An arm carries the right eyepiece of a pair of binoculars and moves it along for focusing. Datum: hinge axis, z = 0 at the focus shaft's flange, z toward the eyes, y up; mm.

- Shaft: 4.8 square, from z = 3.7 to 8.3, behind an 18 mm flange. A sprung cap on its end holds both arms to the flange. The left arm's 23.4 mm knuckle fills z = 0 to 4, and that arm swings 26° each way.
- Eyepiece axis: (33.3, −20).
- Fixed guide tube on that axis, 29.95 outside, full size to z = 10. The arm slides 1.5 forward and 7.5 back, and the body face lies at z = −5.
- Lens cell: male thread 29.6, root 28.14, three starts, lead 6, lying from z = 13.5 to 18.5. Its 1.5 mm O-ring sits in a 28.3 groove at z = 23.3 and needs a tenth of squeeze.
- The cell's outer ring has a 38.6 bore from z = 9.5 and a 2.5 mm stop rib, straight below at zero, reaching in to 35 behind z = 15. It must stop at 65° each way against 1.5 N·m.
- Loads: 50 N forward on the eyepiece, 0.7 N·m on the square.
- 100,000 a year.

The sleeve has to be true and the rest only stiff, so I mould the arm in ABS, then bore the sleeve and cut its thread in one setting. The bore is 30.00 mm, for 0.05 mm of play on the guide. The sleeve starts at z = −3.2, which clears the body by 0.3 mm fully in and keeps 5.7 mm on the tube fully out. Behind the thread it opens to 31 mm, which squeezes the O-ring by a tenth.

The arm is 8 mm deep, cored from the front to a 2 mm skin with a rib along the middle, so the visible side stays closed. At the hinge only 4 mm of depth is free. There 50 N gives about 24 MPa.

The square hole is 5.04 mm and passes 0.7 N·m to the guide tube as 18 N. Two ribs on the sleeve stop the ring: 1.5 N·m is 83 N, or about 23 MPa on their faces at the outer stop, where draft and the thread's travel leave 1.03 by 3.4 mm of contact. A notch marks zero.

CAD program (CadQuery, mm):

```python
"""Right bridge arm. The left arm pivots on the shaft; the right one, behind it, sits on the square, which takes the wheel's torque at the stops.

The focus shaft's flange, z = 0 in the brief, is at z = 37 here.
"""

from math import asin, atan2, ceil, cos, degrees, floor, radians, sin, tan
import cadquery as cq

DRAFT = 0.7
WALL = 2


def polar(r, angle):
    return cq.Vector(r * cos(radians(angle)), r * sin(radians(angle)))


EYE = cq.Vector(33.3, -20)  # eyepiece axis, from the hinge
GUIDE_D = 30
REAR_COLLAR = 35.5
FOCUS_IN = 1.5
SQUARE = 4.8
BRIDGE_FRONT, BRIDGE_T, BRIDGE_KNUCKLE, BRIDGE_SHOULDER, BRIDGE_GAP = REAR_COLLAR + FOCUS_IN, 8, 11.7, 13.5, 15
BRIDGE_MID, BRIDGE_REAR = BRIDGE_FRONT + BRIDGE_T / 2, BRIDGE_FRONT + BRIDGE_T
BRIDGE_RING, SLEEVE_D, SLEEVE_FRONT, SLEEVE_END = 19, 34.4, 33.8, 62.3
DIOPTRE_BORE = 28.2
DIOPTRE_LEAD = 6
DIOPTRE_STARTS = 3
DIOPTRE_SWING = 65
DIOPTRE_GROOVE = 29.8
DIOPTRE_FROM = 50.5
DIOPTRE_TO = 56.5
DRAG_BORE = 31
SKIRT_BORE = 38.6


def lean(depth):
    return abs(depth) * tan(radians(DRAFT))


def turned(*outline):
    """A solid of revolution about Z from (diameter, z) corners."""
    return cq.Workplane("XZ").polyline([(d / 2, z) for d, z in outline]).close().revolve(360, (0, 0, 0), (0, 1, 0))


def peg(d, tip, root):
    """A drafted post or core pin, d across at its tip."""
    return turned((0, tip), (d, tip), (d + 2 * lean(root - tip), root), (0, root))


def fin(d0, d1, angle, root, tip, width=2.5):
    """A drafted rib along Z, between two diameters."""
    return (
        cq.Workplane("XY", origin=(0, 0, root))
        .moveTo((d0 + d1) / 4, 0)
        .rect((d1 - d0) / 2, width)
        .extrude(tip - root, taper=DRAFT)
        .rotate((0, 0, 0), (0, 0, 1), angle)
    )


def helix_grooves(d0, d1, lead, starts, z0, z1):
    """The grooves of a right-hand square thread from z0 to z1; a female tooth crosses +X at z = 0."""
    pitch = lead / starts
    phase = pitch / 2
    helix = cq.Wire.makeHelix(lead, lead, d0 / 2)
    turn = cq.Workplane("XZ").moveTo((d0 + d1) / 4, 0).rect((d1 - d0) / 2, pitch / 2).sweep(helix, isFrenet=True)
    return [turn.translate((0, 0, phase + k * pitch)) for k in range(floor((z0 - lead - phase) / pitch), ceil((z1 - phase) / pitch) + 1)]


def bearing(way):
    return degrees(atan2(way.y, way.x))


def bridge_corners():
    """Corners of a bridge arm: its two shoulders, and the tangents from them to the eyepiece's ring."""
    corners = []
    for way in (-1, 1):
        shoulder = polar(BRIDGE_SHOULDER, way * (90 - BRIDGE_GAP))
        reach = EYE - shoulder
        normal = bearing(reach) + way * (90 + degrees(asin(BRIDGE_RING / reach.Length)))
        corners += [shoulder, EYE + polar(BRIDGE_RING, normal)][::-way]
    return corners


GUIDE_SEAT = (GUIDE_D, SLEEVE_FRONT), (GUIDE_D, DIOPTRE_FROM - 1.1), (DIOPTRE_BORE, DIOPTRE_FROM + 0.9)
DRAG_SEAT = (DIOPTRE_BORE, DIOPTRE_TO - 0.9), (GUIDE_D, DIOPTRE_TO), (DRAG_BORE, DIOPTRE_TO), (DRAG_BORE, SLEEVE_END - 0.4), (DRAG_BORE + 0.6, SLEEVE_END)

front = (0, 0, BRIDGE_FRONT)
corners = bridge_corners()
part = (
    cq.Workplane("XY", origin=front)
    .polyline([(0, 0), corners[0], corners[1]])
    .threePointArc(EYE + EYE.normalized() * BRIDGE_RING, corners[2])
    .lineTo(corners[3].x, corners[3].y)
    .close()
    .extrude(BRIDGE_T, taper=DRAFT)
)

# pockets either side of a middle rib
knuckle = cq.Workplane(cq.Plane(front, xDir=(-1, 0, 0))).circle(BRIDGE_KNUCKLE + 2.8).extrude(BRIDGE_T)
sleeve_wall = cq.Workplane("XY", origin=front).moveTo(EYE.x, EYE.y).circle(SLEEVE_D / 2 + 1.1).extrude(BRIDGE_T)
rib = (
    cq.Workplane("XY", origin=front)
    .polyline([(0, -1.7), (EYE.x, EYE.y - 1.7), (EYE.x, EYE.y + 1.7), (0, 1.7)])
    .close()
    .extrude(BRIDGE_T)
)
pockets = (
    cq.Workplane("XY", origin=front)
    .polyline([(0, 0), *corners[:2], EYE, *corners[2:]])
    .close()
    .offset2D(-2.4)
    .extrude(BRIDGE_T)
    .cut(knuckle)
    .cut(sleeve_wall)
    .cut(rib)
)
depth = BRIDGE_T - WALL
for wire in pockets.faces("<Z").wires().vals():
    mouth = wire.offset2D(0.8)[0]
    floor_wire = wire.offset2D(0.8 - lean(depth))[0].translate(cq.Vector(0, 0, depth))
    part = part.cut(cq.Workplane(obj=cq.Solid.makeLoft([mouth, floor_wire], True)))

# knuckle, with the square's socket
part = part.cut(peg(2 * BRIDGE_KNUCKLE + 0.5, BRIDGE_MID, BRIDGE_FRONT))
part = part.union(peg(2 * BRIDGE_KNUCKLE - 0.1, BRIDGE_REAR, BRIDGE_MID))
socket = SQUARE + 0.24
socket_end = socket - 2 * lean(BRIDGE_REAR - BRIDGE_MID)
part = part.cut(
    cq.Workplane("XY", origin=(0, 0, BRIDGE_REAR))
    .rect(socket, socket)
    .workplane(offset=BRIDGE_MID - BRIDGE_REAR)
    .rect(socket_end, socket_end)
    .loft(ruled=True)
)

# eyepiece sleeve
sleeve = turned(
    (0, SLEEVE_FRONT), (SLEEVE_D - 0.2, SLEEVE_FRONT), (SLEEVE_D, BRIDGE_FRONT), (SLEEVE_D, BRIDGE_REAR), (2 * BRIDGE_RING - 0.8, BRIDGE_REAR),
    (SLEEVE_D + 0.2, BRIDGE_REAR + 2.5), (SLEEVE_D - 0.2, SLEEVE_END), (0, SLEEVE_END),
).faces("<Z").edges().fillet(0.5)
part = part.union(sleeve.translate(EYE))
part = part.cut(turned((0, SLEEVE_FRONT), *GUIDE_SEAT, *DRAG_SEAT, (0, SLEEVE_END)).translate(EYE))
for way in (-1, 1):  # dioptre stops
    part = part.union(fin(SLEEVE_D - 1, SKIRT_BORE - 1, -90 + way * (DIOPTRE_SWING + 7.4), BRIDGE_REAR - 1, DIOPTRE_TO).translate(EYE))

part = part.cut(cq.Workplane("XY", origin=(EYE.x, EYE.y - BRIDGE_RING, BRIDGE_REAR)).box(0.6, 1.2, BRIDGE_T))  # dioptre index

for groove in helix_grooves(DIOPTRE_BORE - 1, DIOPTRE_GROOVE, DIOPTRE_LEAD, DIOPTRE_STARTS, DIOPTRE_FROM, DIOPTRE_TO):
    part = part.cut(groove.translate(EYE))

result = part
```
